- Job: widens the belly of a small rock crawler on its right side, so that it slides over edges.
- Datum: on the side rail's outer face, level with the belly, at the middle of the centre skid. x runs to the rear, y to the vehicle's left and z toward the ground, so the slider lies at negative y.
- The inner face lies on the flat rail at y = 0. The centre skid beside it spans x = -10.8 to 10.8 with its belly at z = 0; its front edge slopes back 2 mm over 2 mm.
- Two M1.4 x 10 screws, heads 2.6 mm, run along y at x = ±4, z = -2.9. They pass the 1.5 mm rail into plastic pilots 5.5 mm deep.
- It covers two 2.8 mm service holes in the rail at x = ±7.5, z = -2.5, and must come off to free them.
- The rail has five spare screw holes near the slider's tail. At x = 18.0, z = -6.0 and x = 20.8, z = -6.2 the slider must clear a screw head in either, 2.6 mm wide and 1.4 mm high on the rail's outer face. The other three, at x = 13.5, z = -4.8, at x = 15.2, z = -6.8 and at x = 16.2, z = -4.2, stay empty while the slider is on.
- It reaches at least 14 mm outward and 22 mm rearward.
- Load: the vehicle's 4.2 N on the outer edge, sliding on rock.
- 200 a year.

The slider must glide, take scratches and be cheap to replace, so it is printed in PETG on the face that meets the rail. A support holds the 1.7 mm notch behind x = 16.4.

It is 6 mm thick and reaches 15.5 mm outward and 25.5 mm rearward. The belly stays flat for about the first 4 mm, then rises 4 mm toward the outer edge. It also rises 4.5 mm toward the tail, so rock meets a ramp from either direction. The nose repeats the skid's 2 mm slope.

The screw heads sit 4 mm from the rail at the bottom of 4.4 mm grooves. That leaves 10 - 4 - 1.5 = 4.5 mm of thread in the skid. With 4.2 N on the outer edge, the slider tips about its upper edge, 3.1 mm from the screws. They share 4.2 x 15.5 / 3.1 = 21 N.

The model, in FreeCAD:

```python
"""Right slider."""

import math

import FreeCAD as App
import Part
from FreeCAD import Vector

Y = Vector(0, 1, 0)
SIDES = (1, -1)
CLEAR_D = 1.5  # clearance hole for M1.4
SKID_L = 21.6
SKID_T = 6
SKID_NOSE = 2
SKID_CORNER_R = 1.5
SLIDER_SCREW_X, SLIDER_SCREW_Z, SLIDER_SEAT, SLIDER_GROOVE_D = 4, -2.9, 4, 4.4
SLIDER_W, SLIDER_FLAT, SLIDER_EDGE_Z = 15.5, 5, -4
SLIDER_NOSE_X, SLIDER_NOSE_Y, SLIDER_NOTCH, SLIDER_TAIL = -6.6, 7, (16.4, 1.7), (25.5, -4.5)


def bore(body, spots, way, d, depth):
    return body.cut([Part.makeCylinder(d / 2, depth, spot, way) for spot in spots])


def shape(corners, rounded, radius):
    """A closed outline through these corners, the rounded ones (by index) all alike."""
    edges, ends = [], []
    for i, corner in enumerate(corners):
        if i not in rounded:
            ends.append((corner, corner))
            continue
        back = (corners[i - 1] - corner).normalize()
        ahead = (corners[(i + 1) % len(corners)] - corner).normalize()
        half = back.getAngle(ahead) / 2
        reach = radius / math.tan(half)
        start, end = corner + back * reach, corner + ahead * reach
        middle = corner + (back + ahead).normalize() * (radius / math.sin(half) - radius)
        edges.append(Part.Arc(start, middle, end).toShape())
        ends.append((start, end))
    for i in range(len(corners)):
        edges.append(Part.makeLine(ends[i - 1][1], ends[i][0]))
    return Part.Face(Part.Wire(Part.sortEdges(edges)[0]))


def make_left_slider():
    nose, (tail, tail_z), (notch_x, notch_y) = -SKID_L / 2, SLIDER_TAIL, SLIDER_NOTCH
    plan = [(nose, 0), (notch_x, 0), (notch_x, notch_y), (tail, notch_y), (tail, SLIDER_W), (SLIDER_NOSE_X, SLIDER_W), (nose, SLIDER_NOSE_Y)]
    plan = shape([Vector(x, y, 0) for x, y in plan], (4, 5), SKID_CORNER_R)
    slider = plan.extrude(Vector(0, 0, -SKID_T))

    side = [(nose, -SKID_NOSE), (nose + SKID_NOSE, 0), (-nose - SKID_NOSE, 0), (tail, tail_z), (tail, -SKID_T), (nose, -SKID_T)]
    side = shape([Vector(x, 0, z) for x, z in side], (1, 2), SKID_NOSE)
    slider = slider.common(side.extrude(Vector(0, SLIDER_W, 0)))

    front = [(0, 0), (SLIDER_FLAT, 0), (SLIDER_W, SLIDER_EDGE_Z), (SLIDER_W, -SKID_T), (0, -SKID_T)]
    front = shape([Vector(-tail, y, z) for y, z in front], (1,), SLIDER_FLAT)
    slider = slider.common(front.extrude(Vector(2 * tail, 0, 0)))

    screws = [Vector(k * SLIDER_SCREW_X, SLIDER_W, SLIDER_SCREW_Z) for k in SIDES]
    slider = bore(slider, screws, -Y, SLIDER_GROOVE_D, SLIDER_W - SLIDER_SEAT)
    slider = bore(slider, screws, -Y, CLEAR_D, SLIDER_W)
    return slider.removeSplitter()


result = make_left_slider().mirror(Vector(0, 0, 0), Y)
Part.show(result)
```
